A robot's black shoe gets a white upper part over the front of the foot, 80 a year for both feet. Seen from the ankle's centre, with x forward and z up, the shoe's surface has its top at z = -40, -50, -63, -75 and -81 for x = 20, 60, 100, 135 and 165, and half widths of 45, 49, 50, 46 and 35. The lower shoe, 2.4 mm thick, ends 0.05 mm short of a line that runs from z = -82 at x = 27 through about -94 at x = 118 and -90 at x = 150, then rises to the toe. At x = 27 the line turns up round a corner of 4 mm radius and stands upright to z = -67, where it meets the ankle's opening; the opening's edge climbs forward from there through z = -50 at x = 42. A raised tongue will fill the middle of the top from x = 48, 40 mm wide up to x = 80 and narrowing to 16 at x = 102, and the joint to either neighbour needs 0.05 mm of room.

What's left between shoe and tongue is a horseshoe: two side walls that join in front of the tongue, at x = 102, and taper out at the toe. Making it separate from the shoe keeps white and black apart without masking a curved line.

It continues the shoe's surface with the same 2.4 mm wall, so the bonded edges meet over their full thickness and can be flush outside. The cut-out for the tongue is 0.05 mm larger all round, which is the room for adhesive. The lower edge lies on the line itself, since the lower shoe already stops 0.05 mm short of it.

It needs no screws or posts, because the long lower edge gives plenty of bond and the lower shoe carries the fixings. The rear edges slope forward towards the top. Resin printing suits the thin, doubly curved walls at this number.

CAD program (FreeCAD, mm):

```python
"""Instep."""

import math
import FreeCAD as App
import Part
from FreeCAD import Vector

FAR = 400
WALL = 2.4
BOND = 0.05
SHOE_ROWS = ((-89, -138, -100, 10, 2.6, 4, -122), (-84, -146, -62, 25, 3, 5, -121), (-72, -150, -46, 36, 3.6, 6, -120), (-35, -150, -42, 42, 3.6, 6, -120), (20, -150, -40, 45, 2.8, 6, -120),
             (60, -148, -50, 49, 2.3, 6, -119), (100, -139, -63, 50, 2.3, 6, -117), (135, -131, -75, 46, 2.4, 5, -113), (165, -121, -81, 35, 2.5, 4, -107), (181, -114, -94, 19, 2.3, 3, -106),
             (186, -109, -103, 6, 2, 2, -106))
SHOE_EDGE = ((-100, -129), (110, -129), (120, -122.3), (200, -108.2), (200, -20), (50, -20), (42, -50), (24, -70, 10), (-34, -68, 14), (-50, -52, 10), (-100, -54))
INSTEP_EDGE = ((27, -82, 4), (118, -95, 120), (150, -91, 40), (172, -78), (172, -10), (27, -10))
Y, Z = Vector(0, 1, 0), Vector(0, 0, 1)


def outline(*corners):
    """A polygon, drawn in x, z; a corner's third number rounds it."""
    points = [Vector(corner[0], -FAR, corner[1]) for corner in corners]
    stops, edges = [], []
    for k, (corner, point) in enumerate(zip(corners, points)):
        if len(corner) == 2:
            stops.append((point, point))
            continue
        radius = corner[2]
        a = (points[k - 1] - point).normalize()
        b = (points[(k + 1) % len(points)] - point).normalize()
        half = a.getAngle(b) / 2
        start, end = (point + way * (radius / math.tan(half)) for way in (a, b))
        middle = point + (a + b).normalize() * (radius / math.sin(half) - radius)
        stops.append((start, middle, end))
    for k, stop in enumerate(stops):
        edges.append(Part.LineSegment(stops[k - 1][-1], stop[0]).toShape())
        if len(stop) == 3:
            edges.append(Part.Arc(*stop).toShape())
    return Part.Face(Part.Wire(edges))


def slab(face):
    """Extrudes an outline along y."""
    return face.extrude(Y * (2 * FAR))


def spline(points, first, last):
    """A smooth cubic through the points, one unit of parameter apart, with the given end derivatives."""
    spans = len(points) - 1
    poles = [points[0], points[0] + first / 3, *points[1:-1], points[-1] - last / 3, points[-1]]
    for _ in range(40):  # settles the inner poles so that the curve meets every point
        for k in range(1, spans):
            before = 1 / 4 if k == 1 else 1 / 6
            after = 1 / 4 if k == spans - 1 else 1 / 6
            poles[k + 1] = (points[k] - poles[k] * before - poles[k + 2] * after) / (1 - before - after)
    curve = Part.BSplineCurve()
    curve.buildFromPolesMultsKnots(poles, [4, *[1] * (spans - 1), 4], [float(k) for k in range(spans + 1)], False, 3)
    return curve.toShape()


def section(x, back, front, half, full_front, full_back, mid):
    """The outline across the shoe: two superellipses that meet on the widest line."""
    edges, fine_steps, spans = [], 200, 10
    for reach, power in ((front - mid, full_front), (back - mid, full_back)):
        turns = [k * math.pi / fine_steps for k in range(fine_steps + 1)]
        fine = [(mid + reach * round(math.sin(t), 12) ** (2 / power), half * math.copysign(abs(math.cos(t)) ** (2 / power), math.cos(t))) for t in turns]
        run = [0]
        for a, b in zip(fine, fine[1:]):
            run.append(run[-1] + math.dist(a, b))
        between = []
        for k in range(1, spans):
            s = run[-1] * k / spans
            i = sum(r <= s for r in run) - 1
            between.append([p + (q - p) * (s - run[i]) / (run[i + 1] - run[i]) for p, q in zip(fine[i], fine[i + 1])])
        way = Z * math.copysign(run[-1] / spans, reach)
        edges.append(spline([Vector(x, -q, p) for p, q in (fine[0], *between, fine[-1])], way, way * -1))
    return Part.Wire(edges)


def even(rows):
    """Rows at even steps, on curves that pass through the given ones and never overshoot them."""
    steps = [math.hypot(b[0] - a[0], max(abs(v - u) for u, v in zip(a[1:4], b[1:4]))) for a, b in zip(rows, rows[1:])]
    rates = [[(v - u) / h for u, v in zip(a, b)] for a, b, h in zip(rows, rows[1:], steps)]
    slopes = [rates[0], *([2 * p * q / (p + q) if p * q > 0 else 0 for p, q in zip(a, b)] for a, b in zip(rates, rates[1:])), rates[-1]]
    out, count = [], round(2.2 * len(rows))
    for i in range(count):
        s, k = i * sum(steps) / (count - 1), 0
        while k < len(steps) - 1 and s > steps[k]:
            s, k = s - steps[k], k + 1
        t, h = s / steps[k], steps[k]
        out.append([(1 + 2 * t) * (1 - t) ** 2 * a + t * (1 - t) ** 2 * h * p + t * t * (3 - 2 * t) * b + t * t * (t - 1) * h * q
                    for a, b, p, q in zip(rows[k], rows[k + 1], slopes[k], slopes[k + 1])])
    return out


def sunk_rows(rows, depth):
    """The rows of the surface that lies depth under the skin (above it, if negative)."""
    rows, out = even(rows), []
    for k, row in enumerate(rows):
        a, b = rows[max(k - 1, 0)], rows[min(k + 1, len(rows) - 1)]
        flares = [way * (b[i] - a[i]) / (b[0] - a[0]) for i, way in ((1, -1), (2, 1), (3, 1))]
        least = min(flares, key=abs) if min(flares) * max(flares) > 0 else 0
        rise = depth * ({0: 1, len(rows) - 1: -1}.get(k) or least / math.hypot(1, least))
        back, front, side = (depth * math.hypot(1, flare) - flare * rise for flare in flares)
        out.append((row[0] + rise, row[1] + back, row[2] - front, row[3] - side, *row[4:]))
    return [out[0], *(row for row in out[1:-1] if out[0][0] + 0.3 < row[0] < out[-1][0] - 0.3), out[-1]]


def body(rows, depth=0.0):
    """A smooth solid through the rows. The shoe's lies along x."""
    return Part.makeLoft([section(*row) for row in sunk_rows(rows, depth)], True, False, False, 8)


def skin(rows):
    """The wall of a cover."""
    return body(rows).cut(body(rows, WALL))


TONGUE = ((20, -20), (80, -20), (102, -8), (102, 8), (80, 20), (20, 20))  # seen from above

instep = skin(SHOE_ROWS)
instep = instep.common(slab(outline(*INSTEP_EDGE)))
instep = instep.common(slab(outline(*SHOE_EDGE)))
tongue = Part.Face(Part.makePolygon([Vector(x, y, -FAR) for x, y in (*TONGUE, TONGUE[0])]))
instep = instep.cut(tongue.makeOffset2D(BOND, join=2).extrude(Z * (2 * FAR)))

result = instep
Part.show(result)
```
